- Lies between the switch board and the printed film of an instrument's keypad, bonded to both. 1,500 a year.
- Datum: x centre line, y up the panel, mm.
- Shared outline: front arc (−48, 7.5), (0, 4.5), (48, 7.5); side arcs through (±58, 69) to (±49, 130); straight back edge.
- Switches stand 1.0 above the board. Over each, the film is embossed 0.6 upwards; it must not rest on the switch.
- Elliptical keys, 12 × 9.5: x −37.5, −21, −4.5 at each of y 16.6, 30.4, 44.2, 58; x ±8.5, ±25.5 at y 74.5; (39, 16.6), (26, 30.4), (13, 44.2), (39, 44.2), (26, 58). Round key, 8: (−29, 122.5).
- The film is cut through over a display, 65 × 33 at (0, 99), and a lamp, 3 across at (−38.5, 122.5). Both must be visible.
- Wiped with 70% ethanol, which must not get in.

The film is open over display and lamp, so there this sheet is the only barrier against the swab, and it must be clear. It is clear PET and runs unbroken across both. Its bond to the film must have no gap round either opening; the adhesive for it goes on the film, so that none lies bare in the openings, and is left out over this sheet's key openings, so that no key sticks to its switch. With a flat shape and 1,500 a year, it is cut on a steel-rule die.

The thickness follows from the switches: 0.5 mm of spacer and 0.6 mm of embossing leave 0.1 mm over a switch 1.0 mm high. At 0.4 mm the film would already rest on it.

Each key has its own closed opening, 0.5 mm larger all round than the key: 13 × 10.5 mm for the ellipses and 9 mm for the round one. The film needs this margin to flex beside the key. Between rows 13.8 − 10.5 = 3.3 mm of sheet remains, and 3.5 mm between columns, which is enough to cut cleanly and to bond. The closed webs also keep liquid that gets through at one key from spreading to the next.

The part in CadQuery (millimetres):

```python
"""Key spacer. A clear sheet, bonded all over; it runs unbroken over display and lamp, and closes round each switch."""

import cadquery as cq

SIDES = (-1, 1)
PAD_FRONT, PAD_CORNER, PAD_WIDEST, PAD_BACK = 4.5, (48, 7.5), (58, 69), (49, 130)
SPACER_T = 0.5
KEY_W, KEY_H, KEY_X, KEY_Y, KEY_PITCH, ROW_PITCH = 12, 9.5, -37.5, 16.6, 16.5, 13.8
ARROW_X = 26
ARROW_REACH = 13
SOFT_PITCH = 17
SOFT_Y = 74.5
POWER_KEY = (-29, 122.5)
ROWS = [KEY_Y + k * ROW_PITCH for k in range(4)]
OPEN_KEY = (ARROW_X + ARROW_REACH, ROWS[0])
KEYS = [OPEN_KEY, *[(KEY_X + k * KEY_PITCH, y) for y in ROWS for k in range(3)],
        (ARROW_X, ROWS[1]), (ARROW_X, ROWS[3]), *[(ARROW_X + s * ARROW_REACH, ROWS[2]) for s in SIDES],
        *[((k - 1.5) * SOFT_PITCH, SOFT_Y) for k in range(4)]]
POWER_D = 8
DOME_ROOM = 0.5


spacer = (
    cq.Workplane("XY")
    .moveTo(-PAD_CORNER[0], PAD_CORNER[1])
    .threePointArc((0, PAD_FRONT), PAD_CORNER)
    .threePointArc(PAD_WIDEST, PAD_BACK)
    .lineTo(-PAD_BACK[0], PAD_BACK[1])
    .threePointArc((-PAD_WIDEST[0], PAD_WIDEST[1]), (-PAD_CORNER[0], PAD_CORNER[1]))
    .close()
    .pushPoints(KEYS)  # wider than the keys, so that the film can give
    .ellipse(KEY_W / 2 + DOME_ROOM, KEY_H / 2 + DOME_ROOM)
    .pushPoints([POWER_KEY])
    .circle(POWER_D / 2 + DOME_ROOM)
    .extrude(SPACER_T)
)

result = spacer
```
